This is the fixed half of a wheel hub that opens by 56 mm, and four are needed a year. Heights run outwards from the wheel's middle: a spoke ring of 158 mm bore seats at −41 mm with seven M5 screws on 228 mm and its own spigot, 3.5 mm deep and 206 to 214 mm across; behind it, a second ring of the same bore must be centred down to −56 mm. Inside slides a piston 238 mm across; outside, a rim sleeve of 248.4 mm bore slides 28 mm and takes up to 160 N m through 28 round keys, 6.4 mm across, on 125.2 mm radius. The drum also carries three guide rods with 10 mm spigots at 62 mm radius, a central 35 mm bearing that presses inboard with up to 5 kN, a gear motor with a 22 mm boss 54 mm off the axis, an 8 mm switch and a small amplifier.

Piston and sleeve leave only 5.2 mm of radius for the drum's wall, and the sleeve slides on it. I turn the drum from 7075-T6 and hard anodise it, for strength in a thin wall and a surface that resists wear.

The wall is 3.9 mm thick, with 0.5 mm of play to the piston and 0.8 mm to the sleeve. Twenty-eight shallow round grooves, cut with an 8 mm tool, take the keys and leave 1.7 mm of wall. With so many keys, the mean load on each is only 160 / 0.123 / 28 = 46 N. With this play they do not share evenly, but if only seven bear, each carries 160 / 0.123 / 7 = 186 N, which is still light.

An 8 mm web holds the mechanism. The bearing sits 6 mm deep on a 2 mm lip, so the thrust goes into the web and not into screws. The lip's shear stress is 5,000 / (π × 35 × 2) = 23 MPa.

One long spigot centres both rings behind the drum. A groove 3.7 mm deep clears the spoke ring's own spigot, so that the two do not fight. Seven 32 mm windows lighten the web.

The part in CadQuery (millimetres):

```python
"""Hub drum. The fixed half of the hub: it carries the sleeve outside and the mechanism on its web. One greased spigot centres both spoke ring and drive ring."""

import math
import cadquery as cq

CLEAR = {3: 3.4, 4: 4.5, 5: 5.5, 6: 6.6, 8: 9}
SUNK_HEAD = {4: 8.96, 5: 11.2}
LEAD_IN = 0.5
RIM_HALF = 41
RING_SCREW_R = 114
RING_SCREWS = 7
SPOKE_BORE_R = 79
SPOKE_PILOT_R = 107
SPOKE_PILOT_L = 3.5
SPLINES = 28
SPLINE_R = 125.2
SPLINE_D = 8
SPLINE_END = -5
DRUM_R, DRUM_BORE_R, DRUM_END, WEB_Z = 123.4, 119.5, 32.5, (-40, -32)
DRUM_SPIGOT_END, DRUM_SPIGOT_BORE_R, DRUM_GROOVE_W = -56, 76, 7
WINDOW_R, WINDOW_D = 97, 32
ROD_R = 62
ROD_SPIGOT = 10
THRUST_BEARING = (15, 35, 15.9, 21.4)  # 3202-2RS: bore, outside, width, inner ring
THRUST_Z = -38
THRUST_LIP_D = 29
THRUST_SCREW_R = 24
MODULE = 1
GEAR_TEETH = 78
PINION_TEETH = 30
GEAR_CENTRES = MODULE * (GEAR_TEETH + PINION_TEETH) / 2
GEARBOX_BOSS = 22
GEARBOX_SCREW_R = 17.5
LEAD_WAY = 12
LEAD_WAY_AT = (GEAR_CENTRES, 35)
HUB_AMP_AT = (56, 120)
HUB_AMP_SCREWS = 42
HOME_AT = (52, 240)
HOME_D = 8


def polar(r, angle):
    return r * math.cos(math.radians(angle)), r * math.sin(math.radians(angle))


def circle_of(r, count, start=0):
    return [polar(r, start + k * 360 / count) for k in range(count)]


def outline(*corners):
    """Half section of a turned piece: (radius, height) or (radius, height, chamfer)."""
    points = []
    for k, (r, z, *edge) in enumerate(corners):
        for other in (corners[k - 1], corners[(k + 1) % len(corners)]) if edge else ():
            share = edge[0] / math.dist((r, z), other[:2])
            points.append((r + (other[0] - r) * share, z + (other[1] - z) * share))
        if not edge:
            points.append((r, z))
    return points


RING_HOLES = circle_of(RING_SCREW_R, RING_SCREWS)
WINDOWS = circle_of(WINDOW_R, RING_SCREWS, 180 / RING_SCREWS)
ROD_HOLES = circle_of(ROD_R, 3, 60)
THRUST_HOLES = circle_of(THRUST_SCREW_R, 4, 45)
GEARBOX_FACE_HOLES = circle_of(GEARBOX_SCREW_R, 4, 45)
GEARBOX_HOLES = [(GEAR_CENTRES + x, y) for x, y in GEARBOX_FACE_HOLES]
HUB_AMP_HOLES = [polar(math.hypot(HUB_AMP_AT[0], HUB_AMP_SCREWS / 2),
                       HUB_AMP_AT[1] + side * math.degrees(math.atan2(HUB_AMP_SCREWS / 2, HUB_AMP_AT[0])))
                 for side in (-1, 1)]
SPIGOT_R = SPOKE_BORE_R - 0.08
DRUM = outline((THRUST_LIP_D / 2, WEB_Z[0], LEAD_IN), (DRUM_SPIGOT_BORE_R, WEB_Z[0]), (DRUM_SPIGOT_BORE_R, DRUM_SPIGOT_END, 0.3), (SPIGOT_R, DRUM_SPIGOT_END, LEAD_IN),
               (SPIGOT_R, -RIM_HALF), (DRUM_R, -RIM_HALF, LEAD_IN), (DRUM_R, DRUM_END, 1), (DRUM_BORE_R, DRUM_END, LEAD_IN), (DRUM_BORE_R, WEB_Z[1]),
               (THRUST_BEARING[1] / 2, WEB_Z[1], LEAD_IN), (THRUST_BEARING[1] / 2, THRUST_Z), (THRUST_LIP_D / 2, THRUST_Z))
DRUM_GROOVE, DRUM_GROOVE_DEPTH = (SPOKE_PILOT_R + 0.5 - DRUM_GROOVE_W, SPOKE_PILOT_R + 0.5), SPOKE_PILOT_L + 0.2

web = WEB_Z[1] + RIM_HALF
web_top = cq.Workplane("XY", origin=(0, 0, WEB_Z[1]))
web_under = cq.Workplane(cq.Plane(origin=(0, 0, WEB_Z[0]), xDir=(1, 0, 0), normal=(0, 0, -1)))
drum_end = cq.Workplane("XY", origin=(0, 0, DRUM_END))

drum = cq.Workplane("XZ").polyline(DRUM).close().revolve(360, (0, 0, 0), (0, 1, 0))

# clears the spoke ring's own spigot
groove = (
    cq.Workplane("XY", origin=(0, 0, -RIM_HALF))
    .circle(DRUM_GROOVE[1])
    .circle(DRUM_GROOVE[0])
    .extrude(DRUM_GROOVE_DEPTH)
)
drum = drum.cut(groove)

for points, d in ((RING_HOLES, 5), (WINDOWS, WINDOW_D), (ROD_HOLES, ROD_SPIGOT), (THRUST_HOLES, 4), (HUB_AMP_HOLES, 3),
                  ([(GEAR_CENTRES, 0)], GEARBOX_BOSS + 0.1), ([LEAD_WAY_AT], LEAD_WAY), ([polar(*HOME_AT)], HOME_D)):
    drum = drum.copyWorkplane(web_top).pushPoints(points).hole(d, web)

drum = drum.copyWorkplane(web_under).pushPoints(GEARBOX_HOLES).cskHole(CLEAR[4], SUNK_HEAD[4], 90, web)
drum = drum.copyWorkplane(drum_end).pushPoints(circle_of(SPLINE_R, SPLINES)).hole(SPLINE_D, DRUM_END - SPLINE_END)

result = drum
```
